A cast resin insulator needs durable M12 threads: six for its mounting bolts and one for a live copper bar.

- Takes an M12 screw that reaches 18 to 22 mm below the insulator's face, tightened to 45 Nm.
- The clamped part must bear on the thread's own piece, not on resin alone.
- At its tightest it lies in a resin rib 32 mm wide, with 47 mm of depth behind the face.
- Side load up to about 3 kN, its share of 10 kN on the insulator.
- Liquid resin surrounds it under pressure at up to 160 °C. None may enter the thread. A screwed pin in the mould holds it by its face.
- One of the seven is at 36 kV, so buried edges must be smooth.
- 42,000 a year.

At 42,000 a year, with a thread in every piece, I turn it from free-cutting brass bar, which taps cleanly and doesn't rust.

The face is a collar 26 mm across and 4 mm thick. It seals on the mould and gives the clamped part metal to bear on. Behind it the shank drops to 20 mm, which leaves 6 mm of resin at each side of the rib. The shank is knurled against the 45 Nm, and a groove 9 mm wide and 1 mm deep locks it against pulling. On 30 mm of shank, 3 kN presses the resin at about 5 MPa on average and some four times that near the face, which filled epoxy bears in compression.

The thread is 25 mm deep, past the longest screw, in a hole drilled to 29 mm. The piece is 34 mm long, so about 3 mm stays solid beyond the drill's point and no resin gets in. The buried end has a 3 mm radius to keep both the field and the resin's shrinkage stress low. The collar's back edge and the groove's far edge lie in the resin too, and left sharp they would miss the need for smooth edges on the piece at 36 kV. So the collar's edge has a 1 mm radius and the groove's 0.5 mm, which leaves half the groove's depth square against pulling. The knurl isn't drawn, but its ridges lie in the resin too: they are rolled with rounded crests and stop 1 mm short of the radius at each end of the shank.

CAD program (build123d, mm):

```python
"""Insert."""

from math import radians, tan
from build123d import *

INSERT = (26, 34, 12, 1.75, 25, 29, 3)
COLLAR, COLLAR_STEP, GROOVE_W, GROOVE_DEPTH = 4, 3, 9, 1
COLLAR_R, GROOVE_R = 1, 0.5  # collar's back edge and groove's far edge, smooth in the resin
# The knurl is rolled with rounded crests, and stops 1 mm short of the radius at each end of the shank
DRILL_ANGLE = 140
CHAMFER = 0.5


def insert_blank(size):
    """A slug below z = 0, its knurl not drawn, with a sealing collar, an anchor groove and rounded buried edges."""
    d, length, *_, end_r = size
    with BuildPart() as blank:
        with BuildSketch(Plane.XZ) as section:
            Rectangle(d / 2 - COLLAR_STEP, length, align=(Align.MIN, Align.MAX))
            fillet(section.vertices().sort_by_distance((d, -length))[0], end_r)
            Rectangle(d / 2, COLLAR, align=(Align.MIN, Align.MAX))
            with Locations((d / 2 - COLLAR_STEP, -COLLAR)):
                Rectangle(GROOVE_DEPTH, GROOVE_W, align=Align.MAX, mode=Mode.SUBTRACT)
            for corner, radius in (((d / 2, -COLLAR), COLLAR_R), ((d / 2 - COLLAR_STEP, -COLLAR - GROOVE_W), GROOVE_R)):
                fillet(section.vertices().sort_by_distance(corner)[0], radius)
        revolve(axis=Axis.Z)
    return blank.part


def drilled(d, depth, angle=DRILL_ANGLE):
    """A blind hole below z = 0, with the drill's point."""
    with BuildPart() as hole:
        with BuildSketch(Plane.XZ):
            Polygon((0, 0), (0, -depth - d / 2 / tan(radians(angle / 2))), (d / 2, -depth), (d / 2, 0), align=None)
        revolve(axis=Axis.Z)
    return hole.part


size = INSERT

_, _, thread, pitch, thread_depth, drill_depth, _ = size
with BuildPart() as piece:
    add(insert_blank(size))
    add(drilled(round(thread - pitch, 1), drill_depth), mode=Mode.SUBTRACT)
    CounterSinkHole(thread / 2, thread / 2 + CHAMFER, thread_depth, 90)

result = piece.part
```
